The sides and back of a wood-fired firebox have to hold smoke in for years at red-coal heat, behind a brick lining. Take heights from the hearth plate and depths from the back of the front plates. The roof is 458 mm up. The front plates cover 324 to 406 mm from the centre on each side. The hearth plate is 524 mm deep; its edges stand 364 mm from the centre at a depth of 25 mm and lean in 7°. It must also carry, outside the walls, an air channel 25 mm deep with its 2 mm skin and a weld. Four 20 mm air tubes cross from side to side at depths of 115, 214, 314 and 413 mm and heights of 336, 326, 315 and 305 mm. Each has a 6 mm notch at its left end, 20° below straight forward, by which it must be kept from turning. A ledge hangs on five M5 screws in the back, 291 mm up and 110 mm apart. A chimney adds 400 N from above. 1,500 a year.

Heat and tightness decide this piece; 400 N spread over some 1,500 mm of wall is nothing. I fold sides and back from one 5 mm S235 plate. Three separate plates would add two gas-tight corner seams, each 458 mm long. The shop laser-cuts, folds, welds and stove-paints it.

Inside, it is 658 mm wide at the front, 539 mm at the rear and 486 mm deep. The sides lean in 7° with the hearth plate. Channel and skin outside then leave a 6 mm land for the weld. The front edges land behind the front plates.

The tube holes are 21.5 mm, so that a tube can enter at a slant. Each left hole keeps a 5 mm wide tab, cut with the hole, that enters the tube's notch and fixes its direction without another part.

Five M5 threads are tapped straight into the back: 5 mm of plate gives six turns at 0.8 mm pitch, enough for a light ledge.

The model, in FreeCAD:

```python
"""Wrap."""

from math import cos, radians, sin, tan

import FreeCAD as App
import Part
from FreeCAD import Vector

SIDES = (1, -1)
PLATE = 5
BOLT_D = 5
FIRE_X, FIRE_D, FIRE_TAPER = 329, 486, 7
FLOOR_Z = 205
ROOF_Z = 668
HEARTH_Z = FLOOR_Z + PLATE
TUBE_D = 20
TUBE_SEAT = 21.5
TUBE_Y, TUBE_Z, TUBE_PITCH, TUBE_SLOPE = 115, 546, 100, 6
JETS = [(95, 3.6, 6.2), (67, 3.2, 8.4), (67, 2.75, 8), (67, 2.55, 7.7)]  # count, drill and pitch, front to rear
JET_DIP = 20
NOTCH_W = 6
LEDGE_AT = [(110 * k, 291) for k in range(-2, 3)]
FIRE_COS, FIRE_SIN = cos(radians(FIRE_TAPER)), sin(radians(FIRE_TAPER))
FIRE_WALL = {
    i: App.Placement(
        Vector(i * FIRE_X, 0, 0),
        App.Rotation(
            Vector(-FIRE_SIN, i * FIRE_COS, 0), Vector(0, 0, 1), Vector(i * FIRE_COS, FIRE_SIN, 0), "ZXY"
        ),
    )
    for i in SIDES
}
TUBES = [
    (TUBE_Y + k * TUBE_PITCH * cos(radians(TUBE_SLOPE)), TUBE_Z - k * TUBE_PITCH * sin(radians(TUBE_SLOPE)))
    for k in range(len(JETS))
]


def plan(half, depth, taper, out, front):
    """Corners of a plan that narrows to the rear, grown by out: front left, front right, rear right, rear left."""
    x0, x1 = (half + out / cos(radians(taper)) - y * tan(radians(taper)) for y in (front, depth + out))
    return [(-x0, front), (x0, front), (x1, depth + out), (-x1, depth + out)]


def fire_plan(out, front):
    return plan(FIRE_X, FIRE_D, FIRE_TAPER, out, front)


def on_wall(i, points, shape):
    """Copies of shape at points on a side wall, turned by the dip of the jets."""
    dip = App.Rotation(Vector(0, 0, 1), -JET_DIP)
    copies = []
    for s, z in points:
        placed = shape.copy()
        placed.Placement = FIRE_WALL[i].multiply(App.Placement(Vector(i * s, z, 0), dip))
        copies.append(placed)
    return copies


def upright_edges(shape, y):
    """Vertical edges of shape at depth y."""
    return [
        e
        for e in shape.Edges
        if abs(e.tangentAt(e.FirstParameter).z) > 0.999 and abs(e.CenterOfMass.y - y) < 1e-4
    ]


left, right, rear_right, rear_left = fire_plan(0, 0)
outer_right, outer_left = fire_plan(PLATE, 0)[2:]
end_x, end_y = FIRE_X + PLATE * FIRE_COS, PLATE * FIRE_SIN
seats = [((y - PLATE / 2 * FIRE_SIN) / FIRE_COS, z - HEARTH_Z) for y, z in TUBES]

# Folded sheet, with inside radii of one thickness
outline = [left, rear_left, rear_right, right, (end_x, end_y), outer_right, outer_left, (-end_x, end_y), left]
profile = Part.Face(Part.makePolygon([Vector(x, y, 0) for x, y in outline]))
part = profile.extrude(Vector(0, 0, ROOF_Z - HEARTH_Z))
part = part.makeFillet(PLATE, upright_edges(part, FIRE_D))
part = part.makeFillet(2 * PLATE, upright_edges(part, FIRE_D + PLATE))

# Keys that reach into the left seats
reach = PLATE + 1
seat = Part.makeCylinder(TUBE_SEAT / 2, 2 * reach, Vector(0, 0, -reach))
key = Part.makeBox(8, NOTCH_W - 1, 2 * reach, Vector(TUBE_D / 2 - 4, -(NOTCH_W - 1) / 2, -reach))
keyed_seat = seat.cut(key)

# Tube seats in both side walls
part = part.cut(on_wall(1, seats, seat) + on_wall(-1, seats, keyed_seat))

# Ledge bolts in the back
part = part.cut(
    [
        Part.makeCylinder(BOLT_D / 2, 2 * reach, Vector(x, FIRE_D - reach, z), Vector(0, 1, 0))  # M5
        for x, z in LEDGE_AT
    ]
)

result = part
Part.show(result)
```
